Each stator tooth of a 200 V servo motor needs an insulating former for its coil: twelve a motor, 72,000 a year.

Measure radii from the shaft's axis. The tooth is 7 wide, 64 long and parallel from radius 22.1 to 37, where the yoke's flat face closes the slot. Teeth stand 30° apart, each with its own former, pushed on from outside. The yoke then comes over from the front.

The coil is 31 turns of wire, 1.08 over the enamel, wound off the motor. At the rear, one wire end must stand 4.7 beside the tooth's middle at radius 37.7, under a hole in a circuit board that lies 6.5 behind the core. The other leaves on the opposite side to the neighbouring coil. Both mirror versions of the coil use the same former. A 180 °C frame is shrunk over the stator, and everything is potted in epoxy.

Heat from the shrinking and thin live insulation point to PPS-GF40, injection moulded in one piece so that no seam lies between copper and core.

The barrel's wall is 0.92. Its window fits the tooth at mid-height with 0.03 of play a side and opens at half a degree both ways, which lets core and cavity meet there and still leaves about 0.85. The winding space is 13 high, for twelve turns of 1.08. Flanges stop 0.2 short of the slot's middle, so neighbours don't touch. Their roots have a 0.46 radius, smaller than the wire's own, so no turn is lost. At the core's ends the barrel is rounded to 1.2 for the wire.

Only the rear can overhang the yoke. Two posts there carry the board at 6.5 and have troughs 1.05 wide at 4.7 each side. One stands the wire end under its hole, the other grips the link, and either coil hand fits.

The model, in CadQuery:

```python
"""Bobbin. The whole insulation between coil and core, without a seam. Its window is narrowest at its waist, where it clears the tooth by BOBBIN_PLAY a side, and opens toward both ends."""

import math
import cadquery as cq

DRAFT = 1.5
LEAST_DRAFT = 0.5
TEETH = 12
SHEET_T = 0.5
SHEETS = 128
TOOTH_STEP, CORE_L = 360 / TEETH, SHEETS * SHEET_T
TOOTH_W = 7
SLOT_FLOOR = 37
BOBBIN_WALL, BOBBIN_PLAY, BOBBIN_END_PLAY, BED_H, BED_R = 0.92, 0.03, 0.2, 1.6, 1.2
BOBBIN_FILLET = BOBBIN_WALL / 2  # at the root of both flanges; under the wire's own radius, so it costs no turn
WINDING_H, INNER_FLANGE, OUTER_FLANGE, FLANGE_GAP = 13, 4, 6.5, 0.2  # the flanges stand so far past the stack's ends, and so far from the slot's middle
WINDING_END, BOBBIN_WAIST = SLOT_FLOOR - BOBBIN_WALL, SLOT_FLOOR - BOBBIN_WALL - WINDING_H / 2
END_X = 4.7
TROUGH_W = 1.05
TROUGH_OUT = 38.6


def lean(height, angle=DRAFT):
    return height * math.tan(math.radians(angle))


def across_tooth(y):
    """A workplane across the tooth on +y, about the middle of the stack, whose x runs along the stack."""
    return cq.Workplane("ZX", origin=(0, y, CORE_L / 2))


def round_tooth(start, end, half_width, past, corner):
    """A block with round corners about the tooth, from one radius to another."""
    return across_tooth(start).rect(CORE_L + 2 * past, 2 * half_width).extrude(end - start).edges("|Y").fillet(corner)


def bobbin_flanges():
    starts = (WINDING_END - WINDING_H - BOBBIN_WALL, WINDING_END)
    return [round_tooth(y, y + BOBBIN_WALL, lean(y, TOOTH_STEP / 2) - FLANGE_GAP, past, past / 2) for y, past in zip(starts, (INNER_FLANGE, OUTER_FLANGE))]


def bobbin_posts():
    """They overhang the yoke at the rear, and carry the connection board."""
    return (
        cq.Workplane("XY")
        .pushPoints([(side * END_X, SLOT_FLOOR, CORE_L + BED_H - BOBBIN_WALL) for side in (1, -1)])
        .box(TROUGH_W + 2 * BOBBIN_WALL, TROUGH_OUT - SLOT_FLOOR, OUTER_FLANGE - BED_H + BOBBIN_WALL, centered=(True, False, False))
    )


def winding_room():
    """Between the flanges, which lean apart toward their edges."""
    wide, inner = TOOTH_W + BOBBIN_WALL + OUTER_FLANGE, WINDING_END - WINDING_H
    edges = [(wide, inner - lean(wide, LEAST_DRAFT)), (wide, WINDING_END + lean(wide, LEAST_DRAFT))]
    return (
        cq.Workplane("XY", origin=(0, 0, CORE_L / 2))
        .polyline([(0, inner), *edges, (0, WINDING_END), *[(-x, y) for x, y in reversed(edges)]])
        .close()
        .extrude(CORE_L / 2 + OUTER_FLANGE + 1, both=True)
    )


inner = WINDING_END - WINDING_H - BOBBIN_WALL
half_width = TOOTH_W / 2 + BOBBIN_PLAY + BOBBIN_WALL
inner_flange, outer_flange = bobbin_flanges()

# the edges where the tube meets the flanges
roots = cq.selectors.BoxSelector(
    (-half_width - 0.1, inner + BOBBIN_FILLET, -BED_H - 0.1),
    (half_width + 0.1, SLOT_FLOOR - BOBBIN_FILLET, CORE_L + BED_H + 0.1),
)
bobbin = (
    inner_flange.union(outer_flange)
    .union(bobbin_posts())
    .cut(winding_room())
    .union(round_tooth(inner, SLOT_FLOOR, half_width, BED_H, BED_R))
    .edges("not |Y")
    .edges(roots)
    .fillet(BOBBIN_FILLET)
)

window = (
    across_tooth(BOBBIN_WAIST)
    .rect(CORE_L + 2 * BOBBIN_END_PLAY, TOOTH_W + 2 * BOBBIN_PLAY)
    .extrude(SLOT_FLOOR - BOBBIN_WAIST, both=True, taper=-LEAST_DRAFT)
)
troughs = (  # one grips the link, the other stands the coil's end under its hole
    cq.Workplane("XY")
    .pushPoints([(side * END_X, WINDING_END - BOBBIN_FILLET, CORE_L + BED_H) for side in (1, -1)])
    .box(TROUGH_W, TROUGH_OUT, OUTER_FLANGE, centered=(True, False, False))
)

result = bobbin.cut(window).cut(troughs)
```
